The circuit board of a 24 V servo faces a milled aluminium cover, and nothing on the board may touch the metal if the cover is pressed or dust gets in. Positions are in mm from the centre of a round boss in the cover.
- Cover pocket: flat floor, x −13 to 13, y −34 to 10.
- Boss: 6 across, 1.6 high. An M3 screw through it ends 0.1 below its top.
- The board's face is 2.3 above the floor.
- Screw posts: radius 3.05, centred at (±11, 8) and (±11, −32), merging into the pocket's corners.
- Cropped solder tails end 1.5 above the floor, the motor's plugs 0.75 and its arching leads about 0.45.
- The cover may reach 80 °C.
- The insulation must stay in place when the cover is off.
- 1,500 servos a year, one each.

Only about 0.45 mm is free under the leads, so the insulation is a film, not a moulded tray. PET sheet 0.2 mm thick insulates 24 V easily, stands 80 °C and leaves about 0.25 mm to the leads, 0.55 mm to the plugs and 1.3 mm to the solder tails. Its own adhesive holds it to the pocket's floor.

The outline follows the pocket with 0.4 mm of room at the walls and posts. That makes it 25.2 × 43.2 mm, with hollow corners round the screw posts and a 6.8 mm hole for the boss. The boss also shows where the film belongs when it is stuck in by hand.

The hole alone would leave the boss's top bare, and that is the highest metal under the board: 2.3 − 1.6 = 0.7 mm away, with nothing between to stop a metal chip from bridging it. So the waste of the hole becomes a disc 6.5 mm across. The slot round it is (6.8 − 6.5) / 2 = 0.15 mm wide, about one cut of the laser, and a bridge 0.5 mm wide holds the disc in the film until it is fitted. Then the bridge is cut with a knife, the film is stuck on the floor, and the disc on the boss's top by the same adhesive. It covers the screw's end too, reaches 0.25 mm past the boss all round, which allows for placing by hand, and leaves 0.7 − 0.2 = 0.5 mm to the board.

The shape, disc included, is flat and laser-cut from sheet, which needs no die at 1,500 a year.

The part in build123d (millimetres):

```python
"""Insulating film, flat as it is cut, with the disc for the boss's top still in its hole."""

import math
from build123d import *

CASE_W = 28.5
CASE_L = 46.5
NEAR_END = 11.25  # from the boss's centre
FAR_END = NEAR_END - CASE_L
CASE_MID = NEAR_END - CASE_L / 2
WALL = 1.25
LIP = 0.8
FINE_R = 1.6
SCREW_PITCH_X, SCREW_PITCH_Y = 22, 40
CORNERS = [(i * SCREW_PITCH_X / 2, CASE_MID + j * SCREW_PITCH_Y / 2) for i, j in ((1, 1), (-1, 1), (-1, -1), (1, -1))]
CBORE_D = 4.5
MODULE = {1: 0.3, 2: 0.3, 3: 0.4, 4: 0.4}
PINION_TEETH = {1: 12, 2: 10, 3: 10, 4: 11}
WHEEL_TEETH = {1: 44, 2: 54, 3: 40, 4: 49}
BEARING_ANGLE = {4: -68, 3: -93, 2: 153, 1: -63}  # the servo's gear data; only AXES[4], the boss's centre, is used here
RATIO = {n: WHEEL_TEETH[n] / PINION_TEETH[n] for n in MODULE}


def polar(radius, degrees, centre=(0, 0)):
    return centre[0] + radius * math.cos(math.radians(degrees)), centre[1] + radius * math.sin(math.radians(degrees))


AXES, TURN = {4: (0, 0)}, {4: 0}
for n in (4, 3, 2, 1):
    AXES[n - 1] = polar(MODULE[n] * (PINION_TEETH[n] + WHEEL_TEETH[n]) / 2, BEARING_ANGLE[n], AXES[n])
    TURN[n - 1] = (BEARING_ANGLE[n] + 180 + 180 / PINION_TEETH[n] + (BEARING_ANGLE[n] - TURN[n]) * RATIO[n]) % 360
STUB_IN_D = 6
FILM_T, FILM_GAP = 0.2, 0.4
DISC_D, BRIDGE_W = 6.5, 0.5  # the disc is wider than the boss; its bridge to the film is cut at fitting


def room(posts, corner, inset=WALL, far=None):
    """What lies inside the walls and clear of the posts [(centres, radius), ...], with round corners."""
    top, bottom = NEAR_END - inset - corner, (FAR_END + inset if far is None else far) + corner
    with BuildSketch() as core:
        with Locations((0, (top + bottom) / 2)):
            Rectangle(CASE_W - 2 * (inset + corner), top - bottom)
        for centres, radius in posts:
            with Locations(*centres):
                Circle(radius + corner, mode=Mode.SUBTRACT)
    with BuildSketch() as grown:
        for face in core.faces():
            if face.area > 1:
                offset(face, amount=corner, kind=Kind.ARC, mode=Mode.ADD)
    return grown.sketch


def film_outline():
    return room([(CORNERS, CBORE_D / 2 + LIP + FILM_GAP), ([AXES[4]], STUB_IN_D / 2 + FILM_GAP)], FINE_R, WALL + FILM_GAP)


with BuildPart() as film:
    extrude(film_outline(), FILM_T, dir=(0, 0, 1))
    with Locations(AXES[4]):  # the disc, and the bridge that runs from it into the film
        Cylinder(DISC_D / 2, FILM_T, align=(Align.CENTER, Align.CENTER, Align.MIN))
        Box(BRIDGE_W, STUB_IN_D / 2 + 2 * FILM_GAP, FILM_T, align=(Align.CENTER, Align.MIN, Align.MIN))

result = film.part
```
